A carbon tube of 35 mm bore slides 320 mm over a piston, at up to 1 m/s by hand, and this part guides it. The piston's seat has a diameter of 31.8 mm and runs 24.1 mm forward from the front of its heel, which is the datum. The heel is 34.2 mm in diameter. A lip of 32.8 mm diameter closes the front. Bending of the arm presses up to 1.5 kN sideways through the guide. It runs without regular greasing in a dusty hall, and must come off over the lip while the piston stays bonded to its tube. Yearly need: 150.

Acetal slides on carbon without grease and bends enough to pass the lip. At this volume it is turned from bar.

The outside is 34.8 mm, leaving 0.2 mm of play in the tube. It stands 0.3 mm proud of the heel all round, so plastic touches the tube before metal does. A length of 24 mm fills the seat with 0.1 mm to spare and spreads the load: 1,500/(34.8 x 24) = 1.8 MPa on average, with more at the ends when the arm bends.

With a 31.8 mm bore the wall is 1.5 mm. A 2 mm slit runs the full length. Passing the lip opens the ring by 1 mm in diameter, which widens the slit by about 3 mm. The front outer edge has a 0.5 mm chamfer to lead it into the tube.

The part in CadQuery (millimetres):

```python
"""Middle piston ring."""

import cadquery as cq

LEAD = 0.5  # lead-in chamfer
BOND = 0.2  # glue gap, on the diameter
GLIDE = 0.2  # play of a guide on its tube, which is ground to 0.1 either way
OUTER_D = 38
MIDDLE_D = 32
INNER_D = 25
TUBE_GAP = 1.5  # all round, between a tube and the next
END_STEP = 1
MOUTH_COLLARS = {  # by the tube that slides in it: outside, the end that it is bonded on, lap, groove as deep as DIN 472
    INNER_D: (MIDDLE_D, MIDDLE_D - 2 * END_STEP, 30, 0.7),
    MIDDLE_D: (41, OUTER_D, 13, 1),
}
SEAT_STEP = 0.5
PISTON_RING_L = 24
PISTON_WALL, PISTON_BARB, PISTON_CLEAR, GUIDE_SLIT = 0.8, 0.5, 0.4, 2


def mouth_sizes(d):
    """Bore of the tube that slides on one of diameter d, and bore and grooves of that tube's collar."""
    inside = d + 2 * TUBE_GAP
    return inside, inside + 2 * SEAT_STEP, inside + 2 * (SEAT_STEP + MOUTH_COLLARS[d][3])


def piston_sizes(d):
    """Bore, groove, lip and heel of the piston on a tube of diameter d."""
    inside = d - 2 * END_STEP + BOND
    groove = inside + 2 * PISTON_WALL
    return inside, groove, groove + 2 * PISTON_BARB, mouth_sizes(d)[0] - 2 * PISTON_CLEAR


def piston_ring_sizes(d):
    return piston_sizes(d)[1], mouth_sizes(d)[0] - GLIDE


d = MIDDLE_D

inside, outside = piston_ring_sizes(d)
slit = cq.Workplane("XY").box(GUIDE_SLIT, outside, PISTON_RING_L, centered=(True, False, False))
ring = (
    cq.Workplane("XY")
    .circle(outside / 2)
    .extrude(PISTON_RING_L)
    .faces(">Z")
    .edges()
    .chamfer(LEAD)
    .faces(">Z")
    .workplane(origin=(0, 0, PISTON_RING_L))
    .hole(inside)
    .cut(slit)
)

result = ring
```
